Cables rise through the middle of a robot's column, inside a gearbox full of oil. This tube keeps the two apart. It hangs from the turning frame. Datum is the frame's top face, with depths downward.

- Frame: a 90 mm bore, 20 mm deep, and three M6 threads on a 116 mm circle. No oil may pass here.
- Base, standing still: an oil seal 90 × 110 × 8, from 201.5 to 209.5 mm deep. Below it is a 96 mm hole.
- Around the tube: a gear sleeve of 96 mm bore, at up to 580 rpm. It must not touch.
- Inside: a plastic liner, 79.4 mm across. Its 132 mm flange lies on top of the tube and shares its screws.

The frame turns at up to 100°/s, back and forth all day. 300 a year.

One diameter can serve frame bore, gear sleeve and oil seal: 89.96 mm. It centres in the 90 mm bore and stays 3 mm clear of the sleeve. The bore is 80 mm, for the liner, which leaves a 5 mm wall.

The lip always rubs on the same band, so that band is hardened and ground. This calls for a steel that hardens, and C45 tube, turned, does it cheaply.

The tube reaches 214 mm down, past the seal. Its last 4 mm taper to 86 mm, so that it enters the lip blind without cutting it.

At the top a flange 132 mm across and 5 mm thick takes the three screws. Just below, a groove 4.5 mm wide and 2.4 deep holds an O-ring of 3 mm cord, squeezed by a fifth in the frame's bore. The wall under the groove is still 2.6 mm.

The part in build123d (millimetres):

```python
"""Seal tube."""

import math
from collections import namedtuple
from build123d import *

HERE = Location()


def polar(radius, angle):
    return radius * math.cos(math.radians(angle)), radius * math.sin(math.radians(angle))


def ring(diameter, count, start=0):
    return [polar(diameter / 2, start + 360 * k / count) for k in range(count)]


def spots(place, points, z=0):
    return [place * Pos(x, y, z) for x, y in points]


def corners(points):
    """The wheels of an anticlockwise polygon whose corners (x, y, r) are rounded."""
    wheels = []
    for before, (x, y, r), after in zip(points[-1:] + points[:-1], points, points[1:] + points[:1]):
        back, on = (Vector(p[0] - x, p[1] - y).normalized() for p in (before, after))
        centre = Vector(x, y) + (back + on) * (r / abs(on.cross(back).Z))
        wheels.append((centre.X, centre.Y, math.copysign(r, on.cross(back).Z)))
    return wheels


def oblong(x0, x1, y0, y1, r):
    return corners([(x0, y0, r), (x1, y0, r), (x1, y1, r), (x0, y1, r)])


STOCK = 3  # on the faces of a casting that are machined
LEAD = 0.8  # lead-in chamfer of a seat; a shallow relief has none
Seat = namedtuple("Seat", "place d depth cored over", defaults=(0, 0, STOCK + 1))  # a round face or a bore; cored: the opening that is there before
Flat = namedtuple("Flat", "place length width over corner", defaults=(STOCK + 1, 10))  # a plane face
BackFace = namedtuple("BackFace", "place d bore")  # a round face that is cut from behind, through its bore
Bores = namedtuple("Bores", "places d depth head sunk", defaults=(0, 0))  # drilled holes, with a counterbore
Taps = namedtuple("Taps", "places d depth pitch through", defaults=(0, False))
Reams = namedtuple("Reams", "places d depth")  # H7
PITCH = {3: 0.5, 4: 0.7, 5: 0.8, 6: 1, 8: 1.25, 10: 1.5, 12: 1.75, 16: 2, 20: 2.5, 24: 3}
CLEAR = {3: 3.4, 4: 4.5, 5: 5.5, 6: 6.6, 8: 9, 10: 11, 12: 13.5, 16: 17.5, 20: 22, 24: 26}  # ISO 273, medium
GUARD_SEAL = (90, 110, 8)
GROOVE_DEPTH = 2.4
GROOVE_WIDTH = 4.5
GUARD_SCREWS = ring(116, 3, 45)
GUARD_FLANGE = 5
SEAL_TUBE_SECTION = [(40, -214), (43, -214), (44.98, -210), (44.98, 0), (66, 0), (66, GUARD_FLANGE), (40, GUARD_FLANGE)]  # the base's oil seal runs on it
GUARD_GROOVE = (GUARD_SEAL[0] - 2 * GROOVE_DEPTH, -5 - GROOVE_WIDTH, -5)  # diameter, from, to


def belt(wheels, inset=0):
    """The outline of a belt laid anticlockwise round wheels (x, y, r); a negative r bends it inward."""
    wheels = [(x, y, r - inset) for x, y, r in wheels]
    after = wheels[1:] + wheels[:1]
    ways = [math.atan2(v - y, u - x) - math.acos((r - s) / math.hypot(u - x, v - y)) for (x, y, r), (u, v, s) in zip(wheels, after)]
    on = lambda wheel, way: Vector(wheel[0] + wheel[2] * math.cos(way), wheel[1] + wheel[2] * math.sin(way))
    edges = []
    for k, wheel in enumerate(wheels):
        turn = (ways[k] - ways[k - 1]) % math.copysign(math.tau, wheel[2])
        edges.append(Edge.make_three_point_arc(*(on(wheel, ways[k - 1] + turn * part) for part in (0, 0.5, 1))))
        edges.append(Edge.make_line(on(wheel, ways[k]), on(after[k], ways[k])))
    return Wire(edges)


def pad(wheels, z0, z1, edge=0, foot=0, draft=0, inset=0, place=HERE):
    """An outline drawn from z0 to z1 with draft; its edges are rounded by edge at z1 and by foot at z0."""
    first = Pos(0, 0, z0) * belt(wheels, inset)
    if draft:
        solid = Solid.make_loft([first, Pos(0, 0, z1) * belt(wheels, inset + abs(z1 - z0) * math.tan(math.radians(draft)))], ruled=True)
    else:
        solid = Solid.extrude(Face(first), (0, 0, z1 - z0))
    for radius, z in ((edge, z1), (foot, z0)):
        if radius:
            solid = solid.fillet(radius, [e for e in solid.edges() if all(abs((e @ t).Z - z) < 0.001 for t in (0, 1))])
    return place * solid


def section(points):
    """A face in the XZ plane through points (r, z); a third number rounds that corner."""
    ends = []
    for before, point, after in zip(points[-1:] + points[:-1], points, points[1:] + points[:1]):
        corner = Vector(point[0], 0, point[1])
        if len(point) == 2:
            ends.append((corner,))
            continue
        back, on = ((Vector(p[0], 0, p[1]) - corner).normalized() for p in (before, after))
        half = math.acos(back.dot(on)) / 2
        leg, rise = point[2] / math.tan(half), point[2] / math.sin(half) - point[2]
        ends.append((corner + back * leg, corner + (back + on).normalized() * rise, corner + on * leg))
    arcs = [Edge.make_three_point_arc(*end) for end in ends if len(end) == 3]
    return Face(Wire(arcs + [Edge.make_line(a[-1], b[0]) for a, b in zip(ends, ends[1:] + ends[:1])]))


def turned(points, place=HERE):
    return place * Solid.revolve(section(points), 360, Axis.Z)


def rod(d, z0, z1, place=HERE, bore=0):
    return turned([(bore / 2, z0), (d / 2, z0), (d / 2, z1), (bore / 2, z1)], place)


def drill_point(d, depth):
    return [(d / 2, -depth), (0, -depth - 0.3 * d * (d <= 25))]  # larger drills have a flat end


def cutters(feature):
    """What a machined feature takes away."""
    f = feature
    if isinstance(f, Seat):
        r = f.d / 2
        mouth = [(r, -LEAD), (r + LEAD, 0), (r + LEAD, f.over)] if f.depth > STOCK else [(r, f.over)]
        return [turned([(0, -f.depth), (r, -f.depth), *mouth, (0, f.over)], f.place)]
    if isinstance(f, Flat):
        return [pad(oblong(-f.length / 2, f.length / 2, -f.width / 2, f.width / 2, f.corner), 0, f.over, place=f.place)]
    if isinstance(f, BackFace):
        return [rod(f.d, 0, STOCK + 1, f.place)]
    if isinstance(f, Taps):
        pitch = f.pitch or PITCH[f.d]
        floor = [(0, -f.depth)] if f.through else [((f.d - pitch) / 2, -f.depth), *drill_point(f.d - pitch, f.depth + 2 * pitch)]
        points = [(f.d / 2, 0.5), (f.d / 2, -f.depth), *floor]
    elif isinstance(f, Reams):
        points = [(f.d / 2, 0.5), *drill_point(f.d, f.depth + 1)]
    else:
        points = [*([(f.head / 2, 0.5), (f.head / 2, -f.sunk), (f.d / 2, -f.sunk)] if f.head else [(f.d / 2, 0.5)]), *drill_point(f.d, f.depth)]
    return [turned([(0, 0.5), *points], place) for place in f.places]


def machine(features):
    """Cuts faces, then seats, then holes into the part that is being built."""
    for turn in range(3):
        if tools := [tool for f in features if turn == (2 if hasattr(f, "places") else bool(getattr(f, "depth", 0))) for tool in cutters(f)]:
            add(tools, mode=Mode.SUBTRACT, clean=False)


def revolved(half_section, features=()):
    with BuildPart() as piece:
        revolve(section(half_section), Axis.Z)
        machine(features)
    return piece.part


def guard_tube_cuts():
    return [Bores(spots(HERE, GUARD_SCREWS, GUARD_FLANGE), CLEAR[6], GUARD_FLANGE + 1)]


with BuildPart() as tube:
    add(revolved(SEAL_TUBE_SECTION, guard_tube_cuts()))
    add(rod(GUARD_SEAL[0] + 1, *GUARD_GROOVE[1:], bore=GUARD_GROOVE[0]), mode=Mode.SUBTRACT)

result = tube.part
```
